Three planetary stages and a roller lock of a prosthetic hand's gearhead all run inside this one fixed ring, which slides into a 17 mm housing bore. From its motor end, a plate's skirt (15.6 mm bore, 2.6 mm deep) must be pressed over it and hold by that alone; three sets of planets, 15 teeth of module 0.3 on a 4.5 mm orbit round 15-tooth suns, run between 0.1 and 8.0 mm, a 14.2 mm carrier follows from 8.1 mm, and 2 mm rollers need a 14.4 mm race from 9.7 to 12.7 mm, with the housing's floor at 12.85 mm. Two M2 set screws at 4.25 mm, 90 degrees apart, stop it turning; the last stage's teeth take 0.29 N m and three rollers press on the race with 340 N each, in grease, in 1,200 hands a year.

The ring needs 15 + 2 × 15 = 45 teeth. Their root circle is 14.25 mm, just inside the 14.4 mm race, so a broach can pass right through a plain turned tube. That is why both ends stay open.

The rollers press at about 1,900 MPa, so the mouth is case-hardened and ground; 16MnCr5 allows that. Each planet in the last stage loads its tooth with only 0.29 / (3 × 0.00675) = 14 N, so the teeth stay soft. A groove 0.6 mm wide behind them lets the grinding wheel run out.

The outside is 16.98 mm, a push fit in the housing, and leaves 1.3 mm of steel behind the race. At the motor end a spigot of 15.655 mm, 2.8 mm long, takes the skirt with 0.055 mm of interference, and 0.7 mm remains over the tooth roots. Race, outside and spigot are ground in one holding, so the motor sits true to the lock. Two drilled pockets take the set screws' tips and stop short of the roots.

CAD program (build123d, mm):

```python
"""Ring gear."""

from math import acos, cos, degrees, pi, radians, sin, tan
from build123d import *

SLIP = 0.02  # play of a piece that is pushed in by hand, or bonded with retaining compound
END_PLAY = 0.1
LEAD = 0.3  # lead-in chamfers
BREAK = 0.15  # the same on small pieces


def polar(radius, angle, centre=(0, 0)):
    return centre[0] + radius * cos(radians(angle)), centre[1] + radius * sin(radians(angle))


PLANETARY_M = 0.3
RING_Z = 45
BACKLASH = 0.03
PRESSURE_ANGLE = 20
RING_TIP_R = 6.53


def tip_radius(module, teeth, shift=0):
    return module * (teeth / 2 + 1 + shift)


BARREL_BORE = 17
BORE_FLOOR = 13.6
LOCK_BORE = 14.4
CAM_T = 3
CAM_GAP = 0.15
PLANET_W = 1.5
CARRIER_T = 1.5
STAGE = PLANET_W + CARRIER_T + 2 * END_PLAY
CAM_Y = BORE_FLOOR - CAM_GAP - CAM_T
CARRIER_Y = [CAM_Y - END_PLAY - CARRIER_T - k * STAGE for k in (2, 1, 0)]  # motor-side face of each carrier
RING_GROOVE = 0.6
SKIRT_BORE = 15.6
SKIRT_L = 2.6
SKIRT_PRESS = 0.055
RING_GEAR_Y = CARRIER_Y[0] - PLANET_W - 2 * END_PLAY
SET_SCREW_Y = 5
SET_SCREWS_AT = (0, 270)
POCKET_D = 2.1
POCKET_DEEP = 0.4
POCKET_POINT = 0.63


def half_section(*points):
    """Half the section of a round piece, (radius, z)."""
    with BuildSketch(Plane.XZ) as sketch:
        Polygon(*points, align=None)
    return sketch.sketch


def flank(module, teeth, shift, radii, backlash=BACKLASH):
    """Half the angle of an involute tooth at each radius."""
    alpha, pitch_r = radians(PRESSURE_ANGLE), module * teeth / 2
    involute = lambda a: tan(a) - a
    half = (module * (pi / 2 + 2 * shift * tan(alpha)) - backlash) / (2 * pitch_r) + involute(alpha)
    return [(r, degrees(half - involute(acos(min(pitch_r * cos(alpha) / r, 1))))) for r in radii]


def toothed(module, teeth, shift=0, root=None, tip=None, backlash=BACKLASH):
    """A spur gear's outline, with a tooth on +x."""
    root, tip = root or module * (teeth / 2 - 1.25 + shift), tip or tip_radius(module, teeth, shift)
    start = max(root, module * teeth / 2 * cos(radians(PRESSURE_ANGLE)))
    side = flank(module, teeth, shift, (start, (start + tip) / 2, tip), backlash)
    foot, pitch = side[0][1], 360 / teeth
    with BuildSketch() as sketch:
        with BuildLine():
            for at in (k * pitch for k in range(teeth)):
                for way in (-1, 1):
                    ThreePointArc(*[polar(r, at + way * a) for r, a in side])
                    if start > root:
                        Line(polar(root, at + way * foot), polar(start, at + way * foot))
                ThreePointArc(*[polar(tip, at + way * side[2][1]) for way in (-1, 0, 1)])
                ThreePointArc(*[polar(root, at + a) for a in (foot, pitch / 2, pitch - foot)])
        make_face()
    return sketch.face()


def lathe_section(outer, inner=None):
    """Joins the outer and inner line of a turned piece, which both start at the same end."""
    return half_section(*outer, *(inner or [(0, outer[0][1]), (0, outer[-1][1])])[::-1])


RING_GEAR_R = (BARREL_BORE - SLIP) / 2
RING_GEAR_L, RING_ROOT_R = BORE_FLOOR - RING_GEAR_Y, PLANETARY_M * (RING_Z / 2 + 1.25)
RING_TEETH_L, RING_GROOVE_R = CARRIER_Y[2] - END_PLAY - RING_GEAR_Y, LOCK_BORE / 2 + 0.1
RING_SPIGOT_R, RING_SPIGOT_L = (SKIRT_BORE + SKIRT_PRESS) / 2, SKIRT_L + 2 * END_PLAY
RING_GEAR = ([(RING_GEAR_R - LEAD, RING_GEAR_L), (RING_GEAR_R, RING_GEAR_L - LEAD), (RING_GEAR_R, RING_SPIGOT_L), (RING_SPIGOT_R, RING_SPIGOT_L),
              (RING_SPIGOT_R, LEAD), (RING_SPIGOT_R - BREAK, 0)],
             [(LOCK_BORE / 2, RING_GEAR_L), (LOCK_BORE / 2, RING_TEETH_L), (RING_TIP_R, RING_TEETH_L), (RING_TIP_R, 0)])
POCKET_PLANES = [Plane((*polar(RING_GEAR_R, -a), SET_SCREW_Y - RING_GEAR_Y), z_dir=(*polar(1, -a), 0)) for a in SET_SCREWS_AT]

with BuildPart() as ring:
    revolve(lathe_section(*RING_GEAR), Axis.Z)
    with Locations((0, 0, RING_TEETH_L)):
        Cylinder(RING_GROOVE_R, RING_GROOVE, align=(Align.CENTER, Align.CENTER, Align.MIN), mode=Mode.SUBTRACT)
    extrude(toothed(PLANETARY_M, RING_Z, root=RING_TIP_R, tip=RING_ROOT_R, backlash=-BACKLASH), RING_TEETH_L, dir=(0, 0, 1), mode=Mode.SUBTRACT)
    pocket = revolve(half_section((0, 0), (POCKET_D / 2, 0), (POCKET_D / 2, -POCKET_DEEP), (0, -POCKET_DEEP - POCKET_POINT)), Axis.Z, mode=Mode.PRIVATE)
    with Locations(*POCKET_PLANES):
        add(pocket, mode=Mode.SUBTRACT)

result = ring.part
```
